The foot of a rubber hardness gauge rests flat on the sample while a sprung indenter passes through it. Screwing it up or down sets how far the indenter protrudes: 2.50 ± 0.04 mm. Heights are from the contact face.

- By standard, the hole is 2.5 to 3.1 mm and the face reaches at least 6 mm from the axis.
- Indenter at rest: 1.25 mm thick up to +1 mm, widening to 3.3 mm at +3 mm. It moves only upward.
- A 9.5 mm spring nut works inside, from +7.7 to +17.7 mm.
- The stem's M11 x 0.5 external thread runs from +19.7 to +35.5 mm. The top 5 mm is kept for a lock ring, 16 mm across.
- A tamper label wraps foot and ring together.
- The sample pushes up with 12.5 N.
- Rubber and talc rub the face; no liquids.
- Make 8,000 a year.

The contact face is the reference for every reading, so it must be flat, square to the thread and slow to wear or rust. I turn the foot from 303 stainless, which machines well, and grind the face.

The hole is 3 mm, near the top of its range, to keep clear of the indenter. The floor round it is only 1.5 mm thick. There the indenter is 1.76 mm thick, which leaves 0.6 mm all round. A floor over 2.7 mm would touch the indenter's widening part.

The outside is 16 mm, level with the lock ring, so the label lies flat. A 0.6 mm chamfer leaves the face flat out to 7.4 mm.

Inside, a 10.5 mm bore gives the nut 0.5 mm all round. The thread starts at 17 mm, 2.7 mm below the stem's end, so the foot can still be screwed up. At 0.5 mm a turn, 0.04 mm is 29°, easy to set by hand.

CAD program (CadQuery, mm):

```python
"""Foot."""

import cadquery as cq

EDGE = 0.3
FINE_PITCH = 0.5
FOOT_D, FOOT_L, FOOT_CHAMFER = 16, 30.5, 0.6
FOOT_HOLE = 3
FOOT_FLOOR = 1.5
FOOT_THREAD = 11
FOOT_THREAD_DEPTH = 13.5

core = FOOT_THREAD - FINE_PITCH
foot = (
    cq.Workplane("XY")
    .circle(FOOT_D / 2)
    .extrude(FOOT_L)
    .faces("<Z").edges().chamfer(FOOT_CHAMFER)
    .faces(">Z").edges().chamfer(EDGE)
    .faces(">Z").workplane().hole(FOOT_HOLE)
    .faces(">Z").workplane().hole(core, FOOT_L - FOOT_FLOOR)
    .faces(">Z").workplane().hole(FOOT_THREAD, FOOT_THREAD_DEPTH)
)

result = foot
```
